Planet gear for the reducer in a robot's wheel hub. Three of them idle on fixed pins between a sun and an internal ring.

- Teeth: module 0.8, 20°. Sun: 12 teeth, profile shift +0.4. Ring: 114 teeth, shift −0.4. Both centre distances are 25.2 mm.
- Axial places, from the housing wall: ring teeth 1 to 11 mm, carrier face at 12 mm. Nothing of the gear may touch wall or carrier.
- Bearing: 10 x 30 x 9 mm, from 2 to 11 mm. Below it the pin has a 14 mm collar.

Peak wheel torque is 50 N m, shared by the three; the wheel turns at up to 243 rpm, in both directions. The gears run in grease in a sealed room. Four hubs a robot and 100 robots a year make 1,200 gears.

The centre distance fixes the tooth count: 25.2 x 2 / 0.8 − 12 = 51, with a shift of −0.4 to match the sun's +0.4. The tip circle is 41.8 mm.

At peak each mesh passes 50 / 0.0456 / 3 = 365 N. As an idler the tooth is bent both ways in every turn, so the gear is 16MnCr5, case-hardened to 60 HRC over a tough core. It is 10 mm wide like the ring's teeth, and clears wall and carrier by 1 mm each.

The blank is a plain disc, so the hob runs out freely on both sides. The bearing's seat is ground after hardening, to 0.015 mm under the 30 mm ring. About 4 mm of rim remains between seat and tooth roots. A 1 mm lip with a 26 mm bore stops the bearing, and touches only its outer ring.

CAD program (build123d, mm):

```python
"""Planet, on its own axis. The housing wall is at z = 106, and z runs from it toward the carrier."""

from collections import namedtuple
from math import acos, cos, degrees, pi, radians, sin, tan
from build123d import *

Turned = namedtuple("Turned", "z0 outside inside edge", defaults=((), 0.5))
Gear = namedtuple("Gear", "teeth shift backlash")


def polar(radius, angle):
    return radius * cos(radians(angle)), radius * sin(radians(angle))


MODULE, PRESSURE_ANGLE = 0.8, 20
PLANET = Gear(51, -0.4, 0.04)
PLANET_BEARING = (10, 30, 9)
PRESS = 0.015
GEAR_Z = (107, 117)


def tip_d(gear):
    return MODULE * (gear.teeth + 2 + 2 * gear.shift)


PLANET_BEARING_Z = GEAR_Z[1] - PLANET_BEARING[2]
PLANET_BLANK = Turned(GEAR_Z[0], [(tip_d(PLANET), GEAR_Z[1])], [(26, PLANET_BEARING_Z), (PLANET_BEARING[1] - PRESS, GEAR_Z[1])], 0.3)


def corners_of(turned):
    """The half section of a turned body, as (radius, z), with its square outer edges chamfered."""
    def stairs(steps):
        starts = [turned.z0, *(step[1] for step in steps)]
        return list(dict.fromkeys(point for (d, z, *taper), start in zip(steps, starts) for point in ((d / 2, start), ([d, *taper][-1] / 2, z))))

    sharp = stairs(turned.outside) + stairs(turned.inside or [(0, turned.outside[-1][1])])[::-1]
    points = []
    for k, here in enumerate(sharp):
        a, b, c = Vector(sharp[k - 1]), Vector(here), Vector(sharp[(k + 1) % len(sharp)])
        if here[0] and (b - a).normalized().cross((c - b).normalized()).Z > 0.99:
            size = min(turned.edge, 0.4 * (b - a).length, 0.4 * (c - b).length)
            points += [tuple(b + (end - b).normalized() * size)[:2] for end in (a, c)]
        else:
            points.append(here)
    return points


def section(turned):
    with BuildSketch(Plane.XZ) as sketch:
        Polygon(*corners_of(turned), align=None)
    return sketch.sketch


def half_tooth(gear, radius):
    """Half the angle of an involute tooth at that radius."""
    alpha = radians(PRESSURE_ANGLE)
    beta = acos(min(MODULE * gear.teeth / 2 * cos(alpha) / radius, 1))
    at_pitch = (pi / 2 + 2 * gear.shift * tan(alpha) - gear.backlash / MODULE) / gear.teeth
    return degrees(at_pitch + tan(alpha) - alpha - tan(beta) + beta)


def gear_outline(gear):
    tip = tip_d(gear) / 2
    root = tip - 2.25 * MODULE
    foot = max(root, MODULE * gear.teeth / 2 * cos(radians(PRESSURE_ANGLE)))
    radii = (foot, (foot + tip) / 2, tip)
    step = 360 / gear.teeth
    edges = []
    for k in range(gear.teeth):
        rise, fall, after = ([polar(r, turn * step + side * half_tooth(gear, r)) for r in (root, *radii)] for turn, side in ((k, -1), (k, 1), (k + 1, -1)))
        edges += [Edge.make_three_point_arc(*rise[1:]), Edge.make_three_point_arc(rise[-1], polar(tip, k * step), fall[-1]),
                  Edge.make_three_point_arc(*fall[:0:-1]), Edge.make_line(fall[0], after[0])]
        if foot > root:
            edges += [Edge.make_line(*rise[:2]), Edge.make_line(*fall[:2])]
    return Face(Wire(edges))


with BuildPart() as piece:
    revolve(section(PLANET_BLANK), Axis.Z)
    extrude(Pos(0, 0, GEAR_Z[0]) * gear_outline(PLANET), GEAR_Z[1] - GEAR_Z[0], dir=(0, 0, 1), mode=Mode.INTERSECT)

result = piece.part
```
